This upright part carries a board pusher and slides across a conveyor on two shafts, set by a hand screw.

Datum: left shaft's axis; u right, v up.

- Shafts at (0, 0) and (390, 0): flanged bushes of 28 mm on the rear face, four M4 screws each on a 38 mm circle.
- Screw nut, 24 mm, at (267, 42), rear face: two M4 screws 35 apart.
- Lifting cylinder, rear face: M4 screws at u 192 and 214, v -10 and 24. Its air ports at u 220 to 240, v -21 and 18 are fed from the front.
- Two guide blocks, rear face, centred at (42, -2) and (309, -2): M5 screws 28 x 46 apart.
- Cable comb, front face: M3 screws at u 222 and 284, v -46.
- Two more screws, 16 mm, set the conveyor's width and cross this plane at (67, 42) and (337, 42).
- A motor 57 mm square at (123, -13) crosses this plane, rises 35 mm and is fitted from above.
- Housing floor at v -108, rising left of u 80 by 0.73 per mm.
- Push: 70 N along u at v 142.
- 100 a year.

Nearly everything mounts on one face, so the saddle is a flat plate, laser-cut from 6061. The threads are drilled and tapped in a jig, and it is anodised.

The load is small: 70 N × 0.142 m = 10 N m, which the shafts, 390 mm apart, take with 25 N each. The screws decide the thickness. At 8 mm an M4 thread is two diameters long.

The bush and nut bodies pass through holes 0.4 and 0.6 mm larger than they are, so the flanges and screws locate them without forcing.

For the motor the top edge has a notch 66 mm wide, at least 4.5 mm free on each side, and open upward for fitting and for the rise. A window beside the cylinder lets the air lines through to its ports. At the left the lower edge climbs with the housing's floor. Round the screw nut the top rises to v 60; under the two width screws it stays at v 31, 3 mm clear of them.

The part in build123d (millimetres):

```python
"""Saddle. Rides on the cross shafts and carries the beam's guides and lifting cylinder; notched for the pusher's motor.

Drawn in the machine's x and z: x = u - 458, z = v + 758. y runs to the rear, from the pusher's middle plane.
"""

import math
from build123d import *

def grid(us, vs):
    return [(u, v) for u in us for v in vs]


def about(middle, *offsets):
    return sorted(middle + side * offset for offset in offsets for side in (-1, 1))


def ring(diameter, count, start=0, centre=(0, 0)):
    angles = [math.radians(start + 360 * k / count) for k in range(count)]
    return [(centre[0] + diameter / 2 * math.cos(a), centre[1] + diameter / 2 * math.sin(a)) for a in angles]


CLEAR = {2.5: 2.9, 3: 3.4, 4: 4.5, 5: 5.5, 6: 6.6, 8: 9, 10: 11}
KNEE_X = -378
CROSS_X = (-458, -68)
CROSS_Z = 758
LEAD_Z = 800
CENTRE_SCREW_X = -191
BUSH_D = 28
BUSH_PCD = 38
LEAD_NUT_D, LEAD_NUT_PITCH = 24, 35
SADDLE_Y, SADDLE_T = -13, 8  # rear face of the saddle
RAISE_X = -255
RAISE_SCREWS = grid(about(RAISE_X, 11), (748, 782))
BEAM_ROD_X = (-416, -149)
BEAM_BLOCK_Z = 756
BEAM_BLOCK_PITCH = (28, 46)
BEAM_BLOCK_SCREWS = grid([x for middle in BEAM_ROD_X for x in about(middle, BEAM_BLOCK_PITCH[0] / 2)], about(BEAM_BLOCK_Z, BEAM_BLOCK_PITCH[1] / 2))
PUSH_AT = (-335, 745)
COMB_SPAN = 62
SUPPORT_COMB, SADDLE_COMB = (-98, 740), (-205, 712)  # strain relief at both ends of the pusher's cable loop
SUPPORT_COMB_SCREWS, SADDLE_COMB_SCREWS = (grid(about(x, COMB_SPAN / 2), [z]) for x, z in (SUPPORT_COMB, SADDLE_COMB))
CUT = Mode.SUBTRACT


def front_plane(y):
    """Sketches in (x, z), and extrudes toward -y."""
    return Plane.XZ.offset(-y)


def outline(corners, r=0, mode=Mode.ADD):
    """A polygon in the open sketch. A corner's third number is its own radius."""
    face = Face(Wire.make_polygon([corner[:2] for corner in corners]))
    for u, v, *own in corners:
        if radius := own[0] if own else r:
            face = face.fillet_2d(radius, [face.vertices().sort_by_distance((u, v, 0))[0]])
    add(face, mode=mode)


def window(us, vs, r, mode=CUT):
    with Locations((sum(us) / 2, sum(vs) / 2)):
        RectangleRounded(abs(us[1] - us[0]), abs(vs[1] - vs[0]), r, mode=mode)


def rounds(spots, d, mode=CUT):
    with Locations(*spots):
        Circle(d / 2, mode=mode)


CROSS_SPOTS = grid(CROSS_X, [CROSS_Z])
BUSH_SCREWS = [spot for centre in CROSS_SPOTS for spot in ring(BUSH_PCD, 4, 45, centre)]


def nut_screws(*screw_x):
    return [(x, LEAD_Z) for middle in screw_x for x in about(middle, LEAD_NUT_PITCH / 2)]


n0, n1 = about(PUSH_AT[0], 33)
with BuildPart() as part:
    with BuildSketch(front_plane(SADDLE_Y)):
        outline([(-484, 738), (KNEE_X, 662), (-250, 662), (-42, 730), (-42, 789), (-160, 789), (-160, 818), (-222, 818), (-222, 794), (n1, 794), (n1, 704), (n0, 704), (n0, 789), (-484, 789)], 6)
        window((-233, -204), (730, 783), 6)
        rounds(CROSS_SPOTS, BUSH_D + 0.4)
        rounds([(CENTRE_SCREW_X, LEAD_Z)], LEAD_NUT_D + 0.6)
        rounds(BUSH_SCREWS + nut_screws(CENTRE_SCREW_X) + RAISE_SCREWS, 4)
        rounds(BEAM_BLOCK_SCREWS, CLEAR[5])
        rounds(SADDLE_COMB_SCREWS, 3)
    extrude(amount=SADDLE_T)

result = part.part
```
